Under the deck of a pod opener, two plastic sliders each run between a pair of rails. Keepers below the rails stop the sliders from dropping out; each slider has two.
- Rails: 14 mm wide, 44 mm long, 12 mm high, 24.2 mm apart. Their lower faces are level.
- Threads: M3, on the rails' middle lines, 38.2 mm apart across the pair. The two keepers' rows are 32 mm apart along the rails.
- Slider stem: acetal, 24 mm wide, 11.8 mm thick. It slides 5.3 mm along the rails, dry.
- Load: when a shut pod pushes down the slider's sprung pins, the stem tilts and presses on one keeper with about 12 N.
- Static charge drains from the pod through the deck's registration pins into the base, not through sliders and keepers: plain acetal is an insulator.
- 19 mm are free below the rails.
- 100 openers a year, so 400 keepers.

A flat strip does all of this. It is 52 mm long, which takes it across both rails almost to their outer faces, and it has two 3.4 mm holes for the M3 screws. The rails are 0.2 mm higher than the stem, so a strip clamped flat against them leaves the slider free without any setting.

With 12 N in the middle between the screws, a strip of 10 × 2 mm is stressed by (12 × 38.2 / 4) / (10 × 2² / 6) = 17 MPa. It stays flat under the stem.

I take stainless steel 304 because it needs no paint or anodising, which the dry slider could wear off as particles. It doesn't earth the slider, since charge can't flow through the acetal. The strips are laser-cut with 2 mm corners. They are tumbled afterwards, since a burr left by the laser would shave the acetal and make particles.

CAD program (build123d, mm):

```python
"""Keeper."""

from build123d import *

STEM_W = 24
SLIDER_PLAY = 0.1
RAIL_W = 14
RAIL_R = 2
RAIL_X = STEM_W / 2 + SLIDER_PLAY + RAIL_W / 2
KEEPER_L = 52
KEEPER_W = 10
KEEPER_T = 2
CLEAR = {2.5: 2.9, 3: 3.4, 4: 4.5, 5: 5.5, 6: 6.6}

with BuildPart() as keeper:
    with BuildSketch():
        RectangleRounded(KEEPER_L, KEEPER_W, RAIL_R)
    extrude(amount=KEEPER_T)
    with GridLocations(2 * RAIL_X, 0, 2, 1):
        Hole(CLEAR[3] / 2)

result = keeper.part
```
